To stop a drive tray from rattling, this spring presses it sideways against the far groove of its bay with more than the drive's 8 N weight, and also earths it. It lies on the outside of the tray's steel arm, and the bay's wall is 1.2 mm from that face in service. With y forward from the tray's screen and z up from its underside, the arm's lower edge is at z = 8 and tabs stand out at y = -33.3 and -105.7, z = 20.05, with necks 3 wide and barbs 4.6 wide; a plastic runner covers z = 15.05 to 25.05, leaves 0.3 under it and touches the arm on pads up to 10 long and 9 high round screws at y = -19.2, -79.2 and -120.8. The yearly need is 200,000.

Only 0.3 mm is free under the runner, so the spring is a flat strip of 301 stainless of that thickness, stamped in a progressive die. Its upper part has two keyholes. They pass over the barbs at the wide end and slide 2.6 mm onto the necks, and the runner then traps the strip. A cut-out clears the runner's middle pad, and the strip stops short of the outer two.

Below the runner, three leaves 3.5 wide bow outward to 1.9, so the wall presses them by 0.7. Each is a propped beam about 29.7 mm long with a rate of 768·E·I/7L³, some 6.4 N/mm. Together they give about 13 N by this estimate, above the 8 N asked; the force is to be tested.

The free tips rest on the arm, which makes the bows stiffer than plain cantilevers and leaves no end to catch on the wall. The crests have a 30 mm radius, so that they can be pressed flat without taking a set.

The model, in build123d:

```python
"""Side spring. With the arms screwed to a drive, the bay's wall presses its three bows by 0.7: they earth the tray and take out its play.
x = 0 lies on the right arm."""

from build123d import *

DRIVE_H, DRIVE_HOLE = 26.1, 6.35                        # its height, and that of its holes over its base
SCREW_YS = [-19.2 - d for d in (0, 60, 101.6)]          # y of the drive's screws, from the front one back
PLAY, FIT = 0.3, 0.1                                    # clearances: one that outlasts two pieces' tolerances, and that of a close seat
HEIGHT = DRIVE_H + PLAY
T, R = 1.2, 1                                           # sheet, inside radius
RELIEF = 0.7                                            # the slot beside a leaf runs so far past the leaf's bend, which narrows its foot
TABS = [(-32.2, -1), (-106.8, 1)]                       # the arm's tabs, which hold the runner: y of the root, and the way the bend runs from it
NECK_W = 3
BARB_W = 4.6
PAD_D = 9
SCREW_FLOAT = 1                                         # polyamide swells in damp air, so the outer holes are slots
STRIP_T, STRIP_R, CREST_R = 0.3, 3, 30                  # a crest so round can be pressed flat, and takes no set
SPINE_LOW, STRIP_TOP, STRIP_EAR, KEY_SLIDE = 12.8, 24.5, 4, 2.6
LEAF_W, LEAF_SLOT, LEAF_L, LEAF_RISE = 3.5, 0.8, 11, 7
LEAF_PITCH, LEAF_FOOT, LEAF_CORNER = 35, 4, 1
SCREW_Z = HEIGHT - DRIVE_HOLE
TAB_YS = [y + way * (R + T) / 2 for y, way in TABS]     # middle of a tab with its bend
PAD_ROOM = (PAD_D + SCREW_FLOAT) / 2 + 2 * PLAY
STRIP_REAR, STRIP_FRONT, SPINE_TOP = SCREW_YS[-1] + PAD_ROOM, TAB_YS[0] + STRIP_EAR + KEY_SLIDE, SCREW_Z - PAD_D / 2 - PLAY
LEAF_ROOTS = [STRIP_REAR + LEAF_FOOT + LEAF_PITCH * i for i in range(3)]
LEAF_LOW, LEAF_HIGH = SPINE_LOW - LEAF_SLOT - LEAF_W, SPINE_LOW - LEAF_SLOT


def mirrored(corners):
    return [(-x, *rest) for x, *rest in reversed(corners)]


STRIP_EARS = [(STRIP_FRONT, SPINE_LOW, 1), (STRIP_FRONT, STRIP_TOP, 1), (SCREW_YS[1] + PAD_ROOM, STRIP_TOP, 1), (SCREW_YS[1] + PAD_ROOM, SPINE_TOP, 1),
              (SCREW_YS[1] - PAD_ROOM, SPINE_TOP, 1), (SCREW_YS[1] - PAD_ROOM, STRIP_TOP, 1), (STRIP_REAR, STRIP_TOP, 1)]
LEAF_FEET = [[(y - LEAF_FOOT, SPINE_LOW, 0.5), (y - LEAF_FOOT, LEAF_LOW, 0.5), (y, LEAF_LOW), (y, LEAF_HIGH),
              (y - RELIEF, LEAF_HIGH, 0.35), (y - RELIEF, SPINE_LOW, 0.35)] for y in LEAF_ROOTS]


def keyhole(y):
    """The side spring passes over a tab's barbs at the wide end, and slides onto its neck."""
    end, neck, barbs = (R + T) / 2 + FIT, NECK_W / 2 + FIT, BARB_W / 2 + 2 * FIT
    side = [(-end, neck), (end, neck), (end, barbs), (end + KEY_SLIDE, barbs)]
    return [(y + dy, SCREW_Z + s * dz, 0.2) for s in (1, -1) for dy, dz in side[::s]]


def outline(corners):
    """A face from corners, rounded where they give a radius."""
    with BuildSketch() as sketch:
        Polygon(*[c[:2] for c in corners], align=None)
        for x, y, radius in [c for c in corners if len(c) == 3]:
            fillet(sketch.vertices().sort_by_distance((x, y, 0))[0], radius)
    face = sketch.face()
    return face if face.normal_at().Z > 0 else -face


def symmetric(side):
    return outline(side + mirrored(side))


def bend(width, t, radius, angle=90):
    """The round of a bend that starts on the x axis and turns up from +y; the sheet lies under z = 0."""
    with BuildPart() as curve:
        with BuildSketch(Plane.XZ):
            Rectangle(width, t, align=(Align.CENTER, Align.MAX))
        revolve(axis=Axis((0, 0, radius), (1, 0, 0)), revolution_arc=angle)
    return curve.part


def beyond(radius, angle=90):
    """Where the sheet runs on after that bend."""
    return Pos(0, 0, radius) * Rot(angle, 0, 0) * Pos(0, 0, -radius)


def spring_leaf():
    """A shallow bow whose tip lies on the arm."""
    flat = beyond(STRIP_R, LEAF_RISE)
    crest = flat * Pos(0, LEAF_L, -STRIP_T) * Rot(0, 180, 0)
    with BuildPart() as leaf:
        add(bend(LEAF_W, STRIP_T, STRIP_R, LEAF_RISE))
        with BuildSketch(flat):
            Rectangle(LEAF_W, LEAF_L, align=(Align.CENTER, Align.MIN))
        extrude(amount=-STRIP_T)
        add(crest * bend(LEAF_W, STRIP_T, CREST_R, 2 * LEAF_RISE))
        with BuildSketch(crest * beyond(CREST_R, 2 * LEAF_RISE)):
            add(symmetric([(LEAF_W / 2, 0), (LEAF_W / 2, LEAF_L, LEAF_CORNER)]))
        extrude(amount=-STRIP_T)
    return leaf.part


with BuildPart() as spring:
    with BuildSketch(Plane.YZ):
        add(outline([c for foot in LEAF_FEET for c in foot] + STRIP_EARS))
        for y in TAB_YS:
            add(outline(keyhole(y)), mode=Mode.SUBTRACT)
    extrude(amount=STRIP_T)
    with Locations(*[Pos(STRIP_T, y, (LEAF_LOW + LEAF_HIGH) / 2) * Rot(0, 90, 0) for y in LEAF_ROOTS]):
        add(spring_leaf())

result = spring.part
```
